- Seals the gap between a drone's removable front canopy and the fixed wall under its rear edge.
- The wall's rim is 6 mm wide. From the deck at the centre line, its corners on each side are (166.9, 0), (166.9, 17.8), (151.1, 30.6), (129, 35.5), (89.2, 35.5) and (58.9, 24.7), with a level run between the two last ones.
- The canopy's inside slopes: it stands 2.5 to 3.1 mm off this rim, and furthest at the rim's rear edge.
- The canopy comes down from above and is taken off for repairs. The seal stays on the wall.
- It must keep out rinse water and spray without lifting the canopy.
- One per drone, 2,000 a year.

The rim turns ten corners, some of them inward. A straight strip would have to be bent and held at each one, and would bunch or gape there. I die-cut the whole arch in one piece from 6 mm sheet of soft closed-cell foam, which does not soak up water, so that the sheet's thickness becomes the seal's width on the rim.

The band is 4 mm thick when free. In the gap of 2.5 to 3.1 mm it is squeezed by 22 to 38%, which closes small errors of the canopy but takes little force.

Its inner edge copies the rim, so it drops over the wall and locates itself before the adhesive grips. Both ends are cut flush with the deck.

The part in build123d (millimetres):

```python
"""Front seal. A foam arch over the bulkhead."""

from build123d import *

RAIL_W = 19
RAIL_X = 158
FRAME_X = RAIL_X + RAIL_W / 2
SEAL_T = 4
BULKHEAD_L = 6
BULKHEAD = [(166.9, 0), (166.9, 17.8), (151.1, 30.6), (129, 35.5), (89.2, 35.5), (58.9, 24.7)]  # up from the deck


def outline(points, plane=Plane.XY):
    """A face bounded by straight lines."""
    face = Face(Wire.make_polygon([plane.from_local_coords(p) for p in points]))
    return face if face.normal_at().dot(plane.z_dir) > 0 else -face


def whole(half):
    """A symmetric outline from its right half."""
    return [*half, *[(-x, y) for x, y in reversed(half)]]


def bulkhead_face(grown=0.0):
    return Face(outline(whole(BULKHEAD)).outer_wire().offset_2d(grown, kind=Kind.INTERSECTION)) if grown else outline(whole(BULKHEAD))


with BuildPart() as seal:
    with BuildSketch():
        add(bulkhead_face(SEAL_T))
        add(bulkhead_face(), mode=Mode.SUBTRACT)
        Rectangle(4 * FRAME_X, 2 * SEAL_T, align=(Align.CENTER, Align.MAX), mode=Mode.SUBTRACT)
    extrude(amount=BULKHEAD_L)

result = seal.part
```
